In front of each shin, an exoskeleton carries a foam pad on a swinging arm; this part stiffens the pad and joins it to the arm. Datum is the middle of the pad's front, x across the shin and y up. That front is flat over 94 x 80 mm, with corners of 23 mm radius. The arm is 18 mm high and lies at y = 26. Its M5 screws come from in front at x = -24 and x = 16 and reach 6 mm past it. A calf strap is clamped on the front by two M5 screws at x = ±25, y = -10. The shin pushes forward with 500 N at the datum. Left and right legs are mirror images, and one part should serve both. Sweat gets to it. Make 200 a year.

The arm holds the pad 26 mm above the point where the shin pushes, so the plate has to resist 500 x 26 = 13 N m. Along the line of the arm's screws, 60 mm of net width and 6 mm of thickness give 360 mm³, hence 36 MPa. That is low for 6061-T6. The 6 mm are really there for the threads: they take the full reach of the arm's screws, and nothing pokes into the foam.

I cut the plate by laser, tap four M5 holes right through and anodise it. With threads open on both faces, the same plate turned over serves the other leg, although the arm's holes are off centre.

It is 70 mm wide and 76 high, to spread the push over most of the pad's flat front. The corners have an 8 mm radius. Left square, they would stick out past the flat area's rounded corners.

The part in build123d (millimetres):

```python
"""Pad plate."""

from collections import namedtuple
from math import radians, tan
from build123d import *

SIDES = (-1, 1)  # right, left
PITCH = {3: 0.5, 4: 0.7, 5: 0.8, 6: 1, 8: 1.25, 10: 1.5, 12: 1.75}
CLEAR = {3: 3.4, 4: 4.5, 5: 5.5, 6: 6.6, 8: 9}  # ISO 273, medium
SINK = 2.24  # head of an ISO 10642 screw, in diameters
POINT = 0.5 / tan(radians(70))  # a drill's point, in diameters
EDGE_BREAK = 0.3
Holes = namedtuple("Holes", "kind d depth face points blind well", defaults=(False, None))


def top(z):
    return Plane.XY.offset(z)


RAIL_Y = 25
PAD_AT, PAD_SCREWS = 74, (50, 90)  # along the swinging arm (the "gate" below), from its pivot
PAD_DROP = 26
PAD_PLATE = (70, 76, 6)
CALF_DROP = 10
PAD_PLATE_HOLES = dict(
    gate=Holes("tap", 5, PAD_PLATE[2], top(PAD_PLATE[2]), tuple((x - PAD_AT, PAD_DROP) for x in PAD_SCREWS)),
    strap=Holes("tap", 5, PAD_PLATE[2], top(PAD_PLATE[2]), tuple((s * RAIL_Y, -CALF_DROP) for s in SIDES)))


def turned(*profile):
    """A solid of revolution about z from (radius, z) corners."""
    with BuildPart() as body:
        with BuildSketch(Plane.XZ):
            Polygon(*profile, align=None)
        revolve(axis=Axis.Z)
    return body.part


def pilot_of(h):
    """The drill that goes first into a hole: its diameter, and how deep its full diameter goes."""
    if h.kind == "tap":
        return round(h.d - PITCH[h.d], 1), h.depth + 3 * PITCH[h.d]
    if h.kind == "ream":
        return round(h.d - 0.2, 1), h.depth + 1
    return CLEAR[h.d] if h.kind == "sunk" else h.d, h.depth


def cut_holes(table):
    """Cuts a table of holes from the part being built."""
    for h in table.values():
        drill, deep = pilot_of(h)
        r = drill / 2 if h.kind == "sunk" else h.d / 2
        mouth = [(r, 0)]
        if h.kind == "sunk":
            mouth = [(SINK * h.d / 2, 0), (r, r - SINK * h.d / 2)]
        if h.kind == "ream":
            mouth = [(r + EDGE_BREAK, 0), (r, -EDGE_BREAK)]
        if h.well:
            mouth = [(h.well[0] / 2, 0), (h.well[0] / 2, -h.well[1]), (r, -h.well[1])]
        floor = [(drill / 2, -h.depth), (drill / 2, -deep), (0, -deep - POINT * drill)] if h.blind else [(0, -h.depth)]
        cutter = turned((0, 0), *mouth, (r, -h.depth), *floor)
        with Locations(*(h.face.location * Pos(x, y) for x, y in h.points)):
            add(cutter, mode=Mode.SUBTRACT)


holes = PAD_PLATE_HOLES

with BuildPart() as plate:
    with BuildSketch():
        RectangleRounded(*PAD_PLATE[:2], 8)
    extrude(amount=PAD_PLATE[2])
    cut_holes(holes)

result = plate.part
```
